In our hand-cranked pellet press the feed screw needs a front pin. It runs in the die, drives the knife outside and carries the knife's spring and nut. Distances run forward from the die's front face.

The die is 4.8 mm thick with a 9 mm bore. The aluminium feed screw's nose lies 3 mm behind the die's back, with an 8.5 mm hole 24 mm deep. Under pressure the screw moves back 0.6 mm. The knife's hub starts 1.5 mm clear of the die, reaches 5 mm forward and has a 6.5 mm square hole. Next come a spring of 9.7 mm inside diameter, 23.5 mm long when free and 14.5 mm fitted, a 1.2 mm washer and an M6 wing nut.

Expect 55 N sideways in the die, up to 57 N of spring pull and 1 N m at the knife, in wet, gritty dough. Yearly need: 20,000.

Wet grit calls for a hard, stainless running surface, so the stud is stainless steel 420. It is cold headed with its square formed in the die, its thread and knurl are rolled, and only the journal is hardened.

The 8.85 mm journal has 0.15 mm of play in the die. It is 5.4 mm long, so it still fills the 4.8 mm plate when the screw moves back 0.6 mm. Behind it a collar, 13 mm across and 3 mm thick, fills the gap to the screw's nose and bears on the die when the spring pulls forward. The shank is 8.56 mm across, for a press fit 23 mm deep.

A 6.2 mm square lets the knife slide. At 1 N m it sees about 20 MPa of shear. The M6 end reaches 33.5 mm forward of the die. With the spring free, the washer's front lies at 29.7 mm, so the nut catches 3.8 mm of thread before it has to compress anything.

CAD program (FreeCAD, mm):

```python
"""Stud. z runs backward, toward the feed screw; the die's front face lies at z = 4."""

import FreeCAD as App
import Part
from FreeCAD import Vector

RING_FLANGE = 4
DIE_T = 4.8
DIE_BACK_X = RING_FLANGE + DIE_T
STUD_TIP_X, SQUARE_X = -29.5, -4
STUD_THREAD, STUD_SQUARE, SQUARE_CORNER, STUD_JOURNAL = 6, 6.2, 0.6, 8.85
STUD_COLLAR_D, STUD_COLLAR_T = 13, 3
ANCHOR_BORE = 8.5
ANCHOR_PRESS = 0.06
ANCHOR_L = 23
END_FLOAT = 0.6  # the paste pushes screw and stud this far back
JOURNAL_X = RING_FLANGE - END_FLOAT  # so the journal always fills the die's bore
NOSE_X = DIE_BACK_X + STUD_COLLAR_T


def turned(points):
    """The solid of a half section: (r, z) about Z."""
    section = Part.makePolygon([Vector(r, 0, z) for r, z in points + points[:1]])
    return Part.Face(section).revolve(Vector(0, 0, 0), Vector(0, 0, 1), 360)


tip, anchor, end = STUD_THREAD / 2, (ANCHOR_BORE + ANCHOR_PRESS) / 2, NOSE_X + ANCHOR_L
square = Part.makeBox(STUD_SQUARE, STUD_SQUARE, JOURNAL_X - SQUARE_X,
                      Vector(-STUD_SQUARE / 2, -STUD_SQUARE / 2, SQUARE_X))
corners = [e for e in square.Edges if abs(e.tangentAt(e.FirstParameter).z) > 0.9]
square = square.makeFillet(SQUARE_CORNER, corners)
stud = turned([(0, STUD_TIP_X), (tip - 0.6, STUD_TIP_X), (tip, STUD_TIP_X + 0.6), (tip, JOURNAL_X), (STUD_JOURNAL / 2, JOURNAL_X),
               (STUD_JOURNAL / 2, DIE_BACK_X), (STUD_COLLAR_D / 2, DIE_BACK_X), (STUD_COLLAR_D / 2, NOSE_X),
               (anchor, NOSE_X), (anchor, end - 0.8), (anchor - 0.8, end), (0, end)]).fuse(square).removeSplitter()

result = stud
Part.show(result)
```
